Design the pivot hub of a suspension arm on an indoor transport robot.

- It turns a few degrees each way on a fixed 25 mm journal, 63.8 mm long between a shoulder and an end washer.
- Two flanged composite bushes, 25 × 28 × 11.5 mm with a flange of 35 × 1.5 mm, go in from its ends. They need a 28 H7 seat and 0.4 mm of end play each side.
- The arm, a 12 mm steel plate, is welded round it. The plate's middle lies 21.9 mm from the shoulder.
- Load: 3.6 kN across the journal, 34 mm from the shoulder. A castor that stands sideways adds 68 N m, which tilts the hub on the journal.
- The castor sweeps to within 52 mm of the journal's axis.
- 600 a year.

Journal, flanges and play leave 63.8 - 3 - 0.8 = 60 mm for the length. The load then falls about 2 mm from the hub's middle and each bush gets about 1.8 kN. The tilting moment adds some 1.4 kN over the 50 mm between them. That makes 3.2 kN on 25 × 11.5 mm, or 11 MPa, which is light for a composite bush that only rocks.

The hub is turned from hollow S355 bar, which welds well to the arm. The outside is 40 mm. This leaves a 6 mm wall, carries the 35 mm flanges fully and stays 32 mm clear of the castor's sweep.

Welding shrinks the bore, so it is turned with stock and finished to 28 H7 in the welded arm, both seats in one pass. Chamfers of 1.5 mm × 45° start the bushes and make room for their flanges. Behind its flange such a bush has a bend radius of about 1 mm. With chamfers of only 0.5 mm it would ride on the seat's edge, hold the flange up to 0.5 mm off the hub's face and eat up the 0.4 mm of end play. The flanges still bear on a ring from 31 to 35 mm.

The model, in build123d:

```python
"""Arm hub, along z. Its end face towards the journal's shoulder lies at z = 0, 1.9 mm from the shoulder."""

import math
from build123d import *

LEAD_IN = 1.5  # clears the bend behind a bush's flange
BUSH_OD = 28
ARM_HUB_L = 60
ARM_HUB_D = 40


def rounded(corners):
    """A face through corners (u, v) or (u, v, radius)."""
    points = [Vector(*c[:2]) for c in corners]
    ends, arcs = [], []
    for k, (p, corner) in enumerate(zip(points, corners)):
        r = corner[2] if len(corner) > 2 else 0
        a, b = (points[k - 1] - p).normalized(), (points[(k + 1) % len(points)] - p).normalized()
        half = math.radians(a.get_angle(b)) / 2
        ends.append((p + a * r / math.tan(half), p + b * r / math.tan(half)))
        arcs.append([Edge.make_three_point_arc(ends[k][0], p + (a + b).normalized() * (r / math.sin(half) - r), ends[k][1])] if r else [])
    edges = []
    for k, arc in enumerate(arcs):
        start, end = ends[k][1], ends[(k + 1) % len(ends)][0]
        edges += arc + ([Edge.make_line(start, end)] if (end - start).length > 1e-6 else [])
    face = Face(Wire(edges))
    return face if face.normal_at().Z > 0 else -face


def turned(profile, mode=Mode.ADD):
    revolve(Plane.XZ * rounded(profile), Axis.Z, mode=mode)


r, bore, c = ARM_HUB_D / 2, BUSH_OD / 2, LEAD_IN
with BuildPart() as hub:
    turned([(bore, c), (bore + c, 0), (r, 0), (r, ARM_HUB_L), (bore + c, ARM_HUB_L), (bore, ARM_HUB_L - c)])

result = hub.part
```
